Please design the side of a rack frame in which a carriage of DIN rail devices slides to any depth. We need 4,000 a year, half left and half right, for dry cabinets.

Datum: front face, outside of the side wall, mid-height.

- Rack post: M5 or M6 screws 11.55 mm outboard, 22.225 mm above and below. Reach outboard 20.3 mm at most.
- Carriage: its side lies 2 mm inboard and its runners extend to 10.5 mm inboard. It needs 82 mm of clear height and must be guided top and bottom.
- Clamp bolt: M6, 6.4 mm square neck, 14 mm head outside, at mid-height. Its axis travels at least from 12 to 249 mm back and must stop at both ends.
- Two cross ties, 18.5 mm wide, lie on the top and bottom faces, 85 mm apart, flush with the rear edge at 258.4 mm. Their inner lips start 13.5 mm inboard.

Worst load: 15 Nm nose-up at the post screws, from weight at the rear.

The post screws decide the material. 15 Nm over 44.45 mm pulls the lower one with 337 N, 10 mm outside the bend. Over half the bend's height, 39.5 mm, 1.5 mm sheet sees about 229 MPa where the bend starts. That calls for S235 and leaves little margin, so a load test is due.

The piece is laser cut and takes three bends, all at 1.5 mm inside radius: two flanges inward, one ear outward. It is symmetric about mid-height, so the same piece turned over serves the other side. The corners where ear and flanges meet are cut away so the bends do not collide.

The flanges are 13 mm wide. They cover the runners, give the ties a lap and end 0.5 mm short of their lips.

One slot, 247 x 7 mm, guides the neck and stops it at both ends. It starts 4 mm behind the ear's bend, so the bolt head still seats flat at the front stop. The ear's slots are 6.8 mm wide and open outward.

CAD program (build123d, mm):

```python
"""Side bracket. Origin: outside of the web, front of the ear, mid-height. The flanges point to +x."""

from build123d import *

T = 1.5
BEND_R = 1.5
OUTER_R = BEND_R + T
CORNER_R = 5
TIP_R = 2
RACK_W = 482.6
RACK_U = 44.45
FRAME_W = 442  # webs set in until the highest bolt heads, 3.6 a side, pass the posts
DEPTH = 258.4
SIDE_H = 85
SIDE_FLANGE = 13
EAR_H = 82
EAR_W = (RACK_W - FRAME_W) / 2
EAR_SLOT_W = 6.8
EAR_SLOT_L = 14.5
SLOT_W = 7  # guides the bolt's 6.4 neck
SLOT_FROM = 7  # outside the die of the ear's bend, and the bolt head seats flat
SLOT_TO = 254
SLOT_R = 2


def bent_section(points, t=T, r=BEND_R):
    """Section of bent sheet, from the corners of its middle line."""
    with BuildLine() as middle:
        FilletPolyline(points, radius=r + t / 2)
    left, right = (middle.wire().offset_2d(t / 2, side=side, closed=False) for side in (Side.LEFT, Side.RIGHT))
    with BuildSketch() as section:
        with BuildLine():
            add([left, right])
            for end in (points[0], points[-1]):
                Line(*[skin.vertices().sort_by_distance(end)[0] for skin in (left, right)])
        make_face()
    return section.sketch


edge_z = (SIDE_H - T) / 2
channel = bent_section([(SIDE_FLANGE, edge_z), (T / 2, edge_z), (T / 2, -edge_z), (SIDE_FLANGE, -edge_z)])
with BuildPart() as bracket:
    # Web and flanges; a relief where the bends meet
    with BuildSketch(Plane.XZ.offset(-DEPTH)):
        add(channel)
    extrude(amount=DEPTH - T)
    Box(2 * OUTER_R, 2 * OUTER_R, SIDE_H, mode=Mode.SUBTRACT)
    for end, radius in ((0, CORNER_R), (-1, TIP_R)):
        fillet(bracket.edges().filter_by(Axis.Z).group_by(Axis.X)[-1].group_by(Axis.Y)[end], radius)
    # Ear, with open slots for the rack screws
    with BuildSketch(Plane.XZ) as ear:
        with Locations((-EAR_W, 0)):
            Rectangle(EAR_W - BEND_R, EAR_H, align=(Align.MIN, Align.CENTER))
            fillet(ear.vertices().group_by(Axis.X)[0], CORNER_R)
            with GridLocations(0, RACK_U, 1, 2):
                SlotOverall(2 * EAR_SLOT_L, EAR_SLOT_W, mode=Mode.SUBTRACT)
    extrude(amount=-T)
    # Bend from the ear to the web
    with BuildSketch(Plane.YZ.offset(-BEND_R)):
        Rectangle(T, SIDE_H - 2 * OUTER_R, align=(Align.MIN, Align.CENTER))
    revolve(axis=Axis((-BEND_R, OUTER_R, 0), (0, 0, 1)), revolution_arc=90)
    # Depth slot
    with BuildSketch(Plane.YZ):
        with Locations(((SLOT_FROM + SLOT_TO) / 2, 0)):
            RectangleRounded(SLOT_TO - SLOT_FROM, SLOT_W, SLOT_R)
    extrude(amount=T, mode=Mode.SUBTRACT)

result = bracket.part
```
